Hold a processor under a heat sink, one way round, until the socket takes it. Datum: centre of the base's underside, z up, mm.

- Base 92 x 92 x 3.5. Edges to grip at (45, -39) and (-45, 39); holes of 8 at (40.5, 40) and 7 at (-40.5, -40). Socket posts enter these holes and need bores of 4.8 and 3.8.
- Contact plate 70 x 50, down to z = -2.0.
- Package 76 x 56.5, 110 g, from z = -6.3 to -5.1, its lid up to -2.1. Notches 2 wide and 1.6 deep in both short ends at y = 19; pin 1 at the +x, +y corner.
- Nut tails of 6.5 hang to z = -3.5 at (40.5, -40), (-40.5, 40) and (0, ±38.5). Above the base, collars of 7.8 surround them.

Fitted and released by hand; no clamp load. Footprint 105 x 105. 50,000 a year.

A flat 1.5 mm frame lies against the base, open 72 x 52 for the contact plate. PC-ABS suits the snaps. Two hooks catch the base's edges and two catch inside the post holes, all 0.5 mm above its top.

Sleeves of 7.6 and 6.6 outside fit the two holes one way only and carry the post bores. Ribs enter the package's notches, and a triangular window marks pin 1.

Eight fences locate the package with 0.16 mm of play a side: 0.1 mm at the frame, and the rest from their draft. Their seats stop 0.3 mm above it, so they take no clamp load. Two clips with 0.8 mm barbs hold it from below. Each hangs on a strip 20 mm long and 2.4 mm wide that twists, as a clip this short would be stiff by itself.

Holes of 7.4 pass the corner nuts. The mould pulls straight: hooks, sleeves and ribs have draft, the frame's own edges are straight but only 1.5 mm deep, and a window under each catch lets a pin form it. Repeated snapping must be tried on first mouldings.

The part in CadQuery (millimetres):

```python
"""Carrier. A flat frame under the base that holds the processor one way round."""

import cadquery as cq
from math import radians, sqrt, tan

BASE = 92
NOTCH_DEEP = 1
CORNER_X, CORNER_Y, MIDDLE_Y = 40.5, 40, 38.5  # LGA 3647 square mount: M4 studs and guide posts
NUTS = [(CORNER_X, -CORNER_Y), (-CORNER_X, CORNER_Y), (0, MIDDLE_Y), (0, -MIDDLE_Y)]
POSTS = [(CORNER_X, CORNER_Y, 8), (-CORNER_X, -CORNER_Y, 7)]  # x, y, hole: a large and a small guide post key the cooler
PLATE_L, PLATE_W, PLATE_T, PLATE_R = 70, 50, 2.5, 4  # contact plate under the base
RECESS = 0.5
GREASE_T = 0.1
CHIP_L, CHIP_W, CHIP_T, LID_T = 76, 56.5, 1.2, 3  # LGA 3647 package
CHIP_KEY_Y = 19
CHIP_KEY_DEEP = 1.6
CHIP_TOP = RECESS - PLATE_T - GREASE_T
CHIP_LOW = CHIP_TOP - LID_T - CHIP_T
CARRIER_T, BAR_X, DRAFT = 1.5, 35.5, 1
RAIL_Y, FRAME_PLAY, STUD_HOLE, RIB = 33, 1, 7.4, 1.2
HOOK_W, HOOK_T, HOOK_H, HOOK_Y, CATCH, BARB, HOOK_TIP = 3.2, 1.4, 7, 39, 4, 0.45, 0.7
HOOK_PLAY, ROOT_R, ROOM_L, ROOM_R = 0.15, 0.8, 4, 1.6  # radius at a hook's root; window under its barb
PRONG_W, PRONG_T = 3, 1  # the hooks in the posts' holes
HOOK_X = BASE / 2 - NOTCH_DEEP + HOOK_PLAY + HOOK_T
SLEEVE_H, BLADE_W, BLADE_H = 3.3, 3.2, 8.6
SLEEVE_PLAY, SLEEVE_WALL, SLEEVE_END = 0.2, 1.4, 0.7  # bores of 4.8 and 3.8 for the guide posts
FEET, FOOT_X, FOOT_L, FOOT_T, FOOT_LOW = (-30.5, 26), 44, 5.5, 1.8, -6.5
LUGS, LUG_L, LUG_LOW = (30.5, 36, 44), 1.8, -2.6
CLIP_W, CLIP_BARB, BEAM_L, BEAM_W, LIFT = 8, 0.8, 20, 2.4, 8  # each clip hangs on a beam that twists, and ends LIFT under the base
FENCE_L, FENCE_X, FENCE_PLAY, SEAT_L, SEAT_PLAY = 8, 22, 0.1, 2, 0.3  # the seats stand clear of the package, so they take no clamp load
PIN_ONE, PIN_ONE_SIZE = (39.5, 29.5), 3.5  # triangular window at the package's first pin


def rounded(corners):
    """A sketch from corners (x, y) or (x, y, radius)."""
    face = cq.Face.makeFromWires(cq.Wire.makePolygon([cq.Vector(*c[:2]) for c in corners], close=True))
    for x, y, *radius in corners:
        if radius:
            corner = min(face.Vertices(), key=lambda v: (v.Center() - cq.Vector(x, y)).Length)
            face = face.fillet2D(radius[0], [corner])
    return cq.Sketch().face(face.outerWire())


def turned(profile):
    """A solid of revolution about z from corners (r, z)."""
    return cq.Workplane("XZ").polyline(profile).close().revolve(360, (0, 0, 0), (0, 1, 0))


def tapered(x, y, z, length, width, height):
    """A drafted rib on the level z; a negative height hangs down."""
    plane = cq.Plane((x, y, z), (1, 0, 0), (0, 0, height))
    return cq.Workplane(plane).rect(length, width).extrude(abs(height), taper=DRAFT)


def placed(part, x, y, turn):
    """The part turned about z, then moved to (x, y)."""
    return part.rotate((0, 0, 0), (0, 0, 1), turn).translate((x, y, 0))


def make_hook(catch, tip, width, thick, barb, tip_t):
    """A snap hook on z = 0 whose barb reaches along +x over an edge at x = 0; and the room under the barb, which a pin of the mould forms."""
    lean, w, low = tan(radians(DRAFT)), width / 2, -CARRIER_T
    face = lambda z: z * lean - HOOK_PLAY
    flank = [(w + 2 * ROOT_R, low), (w + 2 * ROOT_R, 0), (w, 0, ROOT_R), (w - tip * lean, tip)]
    sides = (
        cq.Workplane("YZ")
        .placeSketch(rounded(flank + [(-y, *rest) for y, *rest in flank[::-1]]))
        .extrude(width, both=True)
    )
    hook = (
        cq.Workplane("XZ")
        .polyline([(face(0) - thick, 0), (face(0), 0), (face(catch), catch), (barb, catch), (barb, catch + 0.3), (face(tip) - thick + tip_t, tip), (face(tip) - thick, tip)])
        .close()
        .extrude(width, both=True)
        .intersect(sides)
    )
    room = (
        tapered(face(low) + ROOM_L / 2, 0, low, ROOM_L, width + 2 * ROOM_R, catch - low)
        .edges("not(<Z or >Z)")
        .fillet(ROOM_R)
    )
    return hook, room


def make_prong(hole):
    """A hook in a hole round the origin; its barb follows the rim."""
    r, edge = hole / 2, sqrt(hole**2 - PRONG_W**2) / 2
    hook, room = (part.translate((edge, 0, 0)) for part in make_hook(CATCH, HOOK_H, PRONG_W, PRONG_T, r + BARB - edge + 0.1, HOOK_TIP))
    return hook.intersect(turned([(0, 0), (r - 0.05, 0), (r - 0.05, CATCH), (r + BARB, CATCH), (r + BARB, HOOK_H), (0, HOOK_H)])), room


def carrier_hooks():
    """At each end: a hook at the base's edge, one in the post's hole, and a clip under the processor. Each stands on a strip of the frame that twists and takes over half of its travel."""
    edge = [
        placed(part, BASE / 2 - NOTCH_DEEP, -HOOK_Y, 180)
        for part in make_hook(CATCH, HOOK_H, HOOK_W, HOOK_T, BARB, HOOK_TIP)
    ]
    clip = [
        part.rotate((0, 0, 0), (0, 1, 0), 180).translate((CHIP_L / 2, 0, -CARRIER_T))
        for part in make_hook(-CARRIER_T - CHIP_LOW, LIFT - CARRIER_T, CLIP_W, RIB, CLIP_BARB, RIB)
    ]
    hooks = []
    for turn, (_, _, hole) in zip((0, 180), POSTS):
        prong = [part.translate((CORNER_X, CORNER_Y, 0)) for part in make_prong(hole)]
        hooks += [[placed(part, 0, 0, turn) for part in parts] for parts in (edge, prong, clip)]
    return hooks


def make_post_sleeve(hole):
    """Fits one hole of the base and one guide post of the socket; open toward +x for the hook, with a tall blade opposite."""
    r = hole / 2 - SLEEVE_PLAY
    bore = cq.Workplane("XY").circle(r - SLEEVE_WALL).extrude(BLADE_H, taper=-DRAFT / 2)
    outline = tapered(SLEEVE_END - hole / 2, 0, 0, hole, 2 * hole, SLEEVE_H).union(
        tapered(-hole / 2, 0, SLEEVE_H, hole, BLADE_W, BLADE_H)
    )
    return cq.Workplane("XY").circle(r).extrude(BLADE_H, taper=DRAFT / 2).cut(bore).intersect(outline)


def make_fence(keyed=False):
    """Stands outside the package's edge at x = 0, with a rib that seats the package and may run on into its notch."""
    low, seat, key = CARRIER_T + CHIP_LOW, CARRIER_T + CHIP_LOW + CHIP_T + SEAT_PLAY, CHIP_KEY_DEEP - 0.4
    fence = tapered(FENCE_PLAY + RIB / 2, 0, -CARRIER_T, RIB, FENCE_L, low)
    for reach, height in [(SEAT_L, seat)] + [(key, low)] * keyed:
        fence = fence.union(tapered((RIB / 2 - reach) / 2, 0, -CARRIER_T, RIB / 2 + reach, RIB, height))
    return fence


def make_window(length, width, radius):
    """A rounded rectangle as thick as the frame."""
    return cq.Workplane("XY").rect(length, width).extrude(-CARRIER_T).edges("|Z").fillet(radius)


h, beam = BASE / 2, CHIP_L / 2 + HOOK_PLAY
half = [(BAR_X, -RAIL_Y, 1), (BAR_X, -h, 1), (HOOK_X, -h, 1.5), (HOOK_X, -RAIL_Y, 1), (h, 2 - RAIL_Y, 1), (h, h, 1), (BAR_X, h, 1), (BAR_X, RAIL_Y, 1)]
fence, keyed_fence = make_fence(), make_fence(keyed=True)
pin_x, pin_y = (c + PIN_ONE_SIZE / 3 for c in PIN_ONE)  # the window's square corner; its centroid is at PIN_ONE

carrier = (
    cq.Workplane("XY")
    .placeSketch(rounded(half + [(-x, -y, r) for x, y, r in half]))
    .extrude(-CARRIER_T)
    .cut(make_window(PLATE_L + 2 * FRAME_PLAY, PLATE_W + 2 * FRAME_PLAY, PLATE_R))
    .cut(make_window(2 * beam, BEAM_L, 1))
    # slots that let the clips swing
    .rarray(2 * (beam + BEAM_W + RIB / 2), 1, 2, 1)
    .slot2D(BEAM_L, RIB, 90)
    .cutThruAll()
    .polyline([(pin_x, pin_y), (pin_x - PIN_ONE_SIZE, pin_y), (pin_x, pin_y - PIN_ONE_SIZE)])
    .close()
    .cutThruAll()
    .pushPoints(NUTS[:2])
    .circle(STUD_HOLE / 2)
    .cutThruAll()
)
for x, y, hole in POSTS:
    carrier = carrier.pushPoints([(x, y)]).circle(hole / 2 - SLEEVE_PLAY - SLEEVE_WALL).cutThruAll()

for s, (_, _, hole) in zip((1, -1), POSTS):
    carrier = carrier.union(placed(make_post_sleeve(hole), s * CORNER_X, s * CORNER_Y, 90 - 90 * s))
    for y in FEET:
        carrier = carrier.union(tapered(s * FOOT_X, s * y, -CARRIER_T, FOOT_T, FOOT_L, CARRIER_T + FOOT_LOW))
    for x, y in [(HOOK_X, -HOOK_Y)] + [(h, y) for y in LUGS]:
        carrier = carrier.union(tapered(s * (x - RIB / 2), s * y, -CARRIER_T, RIB, LUG_L, CARRIER_T + LUG_LOW))
    for x in (-FENCE_X, FENCE_X):
        carrier = carrier.union(placed(fence, x, s * CHIP_W / 2, 90 * s))
    for y, rib in ((-CHIP_KEY_Y, fence), (CHIP_KEY_Y, keyed_fence)):
        carrier = carrier.union(placed(rib, s * CHIP_L / 2, y, 90 - 90 * s))

for hook, room in carrier_hooks():
    carrier = carrier.union(hook).cut(room)

result = carrier
```
